Background: a fog head stands on four posts on the roof of a sheet metal cabinet, and people will push against it. The roof is 1.9 mm aluminium 5052, too thin to hold the posts alone. Design what reinforces it from inside.

- Worst push: 200 N sideways across the cabinet, 183 mm above the reinforcement.
- The side walls' inner faces are 496 mm apart, with the head midway between them.
- The roof is welded to the front and rear walls only. The side walls are screwed to those two, and end 0.3 mm below the roof.
- Posts: M6 threads, 15 mm deep, 21 mm to each side of the head's axis and 29 mm before and behind it. They stand on the roof and are screwed from below.
- A 50 mm fog pipe passes on the axis, and two 3 mm leads 32.5 mm in front of it, through a grommet for a 9 mm hole.
- Peroxide fog may reach it.
- 100 are needed each year.

200 N at 183 mm makes 36.6 Nm. Taking the roof as carried at the walls, half goes to each side, and 16.8 Nm remain at the posts' row. There the pipe's hole and the screw holes leave 86 mm of a 130 mm strip. In 1.9 mm sheet alone that would mean 325 MPa, far over what 5052 bears. In a 4.76 mm plate it is 52 MPa.

So the part is a flat plate, 470 × 130 × 4.76 mm, laser cut, with an angle under each end. The plate is of the roof's own alloy, so that it can be welded under it. It reaches to 13 mm from each wall, and carries the moment across nearly the whole width.

Nothing would tie the plate alone to the side walls. The push lifts one end with 36.6 Nm / 0.496 m = 74 N, and only the thin roof sheet would hold that end down. So each end has an aluminium angle, 40 × 25 × 3 mm and 100 mm long, welded under it with the 40 mm leg level, so that the other leg lies against the side wall. Two stainless M4 screws through the wall into stainless clinch nuts on the inside of that leg hold it. The angles reach from wall to wall, so the side walls are put on after the roof is welded.

The side walls' designer is asked for two 5 mm holes in each wall for these screws, 35 mm before and behind the head's axis and 19 mm below the roof's underside.

A 52 mm hole clears the pipe, four 6.6 mm holes take the M6 screws, and a 9 mm hole holds the leads' grommet. The corners are rounded to 10 mm.

The model, in CadQuery:

```python
"""Roof doubler."""

import cadquery as cq


def grid(x, y, at=(0, 0)):
    """The places x and y to each side of a middle."""
    return [(at[0] + u, at[1] + v) for v in sorted({-y, y}) for u in sorted({-x, x})]


CLEAR = {3: 3.4, 4: 4.5, 5: 5.5, 6: 6.6, 8: 9}  # ISO 273 medium
PLATE = 4.76
STEM_RODS = grid(21, 29)
STEM_LOOM = (0, -32.5)
STEM_LOOM_D = 9
DUCT_D = 50
WALL_X, CLINCH_HOLE = 248, 5.4  # a side wall's inner face, and the hole for an M4 clinch nut
ANGLE_W, ANGLE_H, ANGLE_T, ANGLE_L = 40, 25, 3, 100
ANGLE_SCREWS = grid(35, 0, (0, PLATE - 19))  # seen from the side
MIDDLE = [(0, 0)]

plate = cq.Workplane("XY").box(470, 130, PLATE, centered=(True, True, False)).edges("|Z").fillet(10)

# an angle is welded under each end
flanges = (
    cq.Workplane("XY", origin=(0, 0, -ANGLE_T))
    .pushPoints(grid(WALL_X - ANGLE_W / 2, 0))
    .rect(ANGLE_W, ANGLE_L)
    .extrude(ANGLE_T)
)
# its upright leg is screwed to the side wall
legs = (
    cq.Workplane("XY", origin=(0, 0, -ANGLE_H))
    .pushPoints(grid(WALL_X - ANGLE_T / 2, 0))
    .rect(ANGLE_T, ANGLE_L)
    .extrude(ANGLE_H)
)
clinch_holes = (
    cq.Workplane("YZ")
    .pushPoints(ANGLE_SCREWS)
    .circle(CLINCH_HOLE / 2)
    .extrude(WALL_X, both=True)
)
plate = plate.union(flanges).union(legs).cut(clinch_holes)

plate = (
    plate.copyWorkplane(cq.Workplane("XY", origin=(0, 0, PLATE)))
    .pushPoints(MIDDLE)
    .hole(DUCT_D + 2)
    .pushPoints(STEM_RODS)
    .hole(CLEAR[6])
    .pushPoints([STEM_LOOM])
    .hole(STEM_LOOM_D)
)

result = plate
```
